Carries torque from a worm gearbox to the sprocket of a rubber track. Distances run outboard from the gearbox's middle.

- Gearbox: hollow output, 25 mm bore, 8 mm keyway, sleeve ending at 56 mm.
- Sprocket: 28 mm bore, 8 mm keyway, hub from 181 to 231 mm.
- A loose 12 mm spacer ring follows, then a sealed 6205 bearing (25 mm bore) from 243 to 258 mm. This bearing must fix the shaft endways.
- A washer with an M10 bolt closes the stack at 258 mm.
- Torque: 95 N m rated, 210 N m peak, reversing. Track pull: 2.15 kN at the sprocket's middle.
- It is fitted and removed from outboard, in mud and water.
- 600 a year.

At 210 N m the 25 mm gearbox end sees 16 × 210,000 / (π × 25³) = 68 MPa in torsion, before the keyseat's notch. The load reverses, so I choose 42CrMo4, turned from bar and zinc plated. The bearing's journal is ground to k5 and masked from the zinc, as a coat of 5 to 8 µm would add 10 to 16 µm to its diameter.

Between the supports the body grows to 34 mm. Its outer shoulder stops the sprocket. Its inner one ends 4 mm short of the gearbox's sleeve, so only the outboard bearing locates the shaft.

Diameters step down outboard from the body, to 28 and then 25 mm, so sprocket and ring slide on in turn, and the bearing, 0.01 mm tight on its journal, is pressed on last. The sprocket's seat and the shaft's end each stop 1 mm short of the piece on them. The M10 bolt therefore clamps the whole stack.

Both keyseats are 40 mm long and 4 mm deep. Peak torque puts 16.8 kN on the inner key, or about 160 MPa on the seat's straight flank, which is 32 mm long and 3.3 mm deep at the shaft's surface.

The part in CadQuery (millimetres):

```python
"""Drive shaft. From the inner end: the gearbox's seat, the body, the sprocket's seat, the bearing's journal.

z = 0 is the inner end, 45 mm inboard of the gearbox's middle, and z points outboard. Names with _Y are places outboard of the machine's middle.
"""

from math import radians, tan
import cadquery as cq

LEAD_IN = 0.5
PITCH = {4: 0.7, 6: 1, 8: 1.25, 10: 1.5, 12: 1.75, 16: 2}
TRACK_Y = 560
B6205 = (25, 52, 15, 33.6)
END_THREAD = 27  # tapped depth in the ends of shafts
GRIP = 0.02  # a keyseat is this much narrower than its key (P9)
JOURNAL_GRIP = 0.01  # a turning shaft is this much over the bearing's bore (k5)
FIT = 0.02  # the play of a keyed hub, off the shaft
BOX_Y = 440
SIDE_T = 4
BOX_IN = BOX_Y - SIDE_T
GEAR_Y = BOX_IN - 82
GEAR_HALF = 56
SHAFT_D, SHAFT_BODY, SPROCKET_BORE = 25, 34, 28
KEY_W, KEY_H, KEY_SINK = 8, 7, 4  # DIN 6885
LONG_KEY = 40
SPROCKET_HUB = (56, 50)
PLATE_Y = 612
SHAFT_Y = (GEAR_Y - 45, GEAR_Y + GEAR_HALF + 4, TRACK_Y - SPROCKET_HUB[1] / 2, PLATE_Y - 1)
SHAFT_KEYS = ((GEAR_Y, SHAFT_D), (TRACK_Y, SPROCKET_BORE))


def turned(points):
    """The solid turned about the z axis from a section through points (r, z)."""
    return cq.Workplane("XZ").polyline(points).close().revolve(360, (0, 0, 0), (0, 1, 0))


def tapped_end(z, way, diameter=10, depth=END_THREAD):
    """A tapped hole in a shaft's end, with its tap drill's run-on and point."""
    core = (diameter - PITCH[diameter]) / 2
    steps = [(0, 0), (diameter / 2, 0), (diameter / 2, depth), (core, depth), (core, depth + 5), (0, depth + 5 + core / tan(radians(59)))]
    return turned([(r, z + way * d) for r, d in steps])


def key_seat(z, length, diameter=SHAFT_D, width=KEY_W - GRIP):
    """The cutter of a shaft's keyseat (P9), whose floor faces +x."""
    floor = cq.Plane(origin=(diameter / 2 - KEY_SINK, 0, z), xDir=(0, 0, 1), normal=(1, 0, 0))
    return cq.Workplane(floor).slot2D(length, width).extrude(KEY_H)


JOURNAL_D = B6205[0] + JOURNAL_GRIP

z = [y - SHAFT_Y[0] for y in SHAFT_Y]
gear, body, seat, step = (SHAFT_D - FIT) / 2, SHAFT_BODY / 2, (SPROCKET_BORE - FIT) / 2, z[2] + SPROCKET_HUB[1] - 1
journal = JOURNAL_D / 2

shaft = turned([
    (0, 0),
    (gear - LEAD_IN, 0),
    (gear, LEAD_IN),
    (gear, z[1]),
    (body, z[1]),
    (body, z[2]),
    (seat, z[2]),
    (seat, step - LEAD_IN),
    (seat - LEAD_IN, step),
    (journal, step),
    (journal, z[3] - LEAD_IN),
    (journal - LEAD_IN, z[3]),
    (0, z[3]),
]).cut(tapped_end(z[3], -1))

for y, diameter in SHAFT_KEYS:
    shaft = shaft.cut(key_seat(y - SHAFT_Y[0], LONG_KEY, diameter))

result = shaft
```
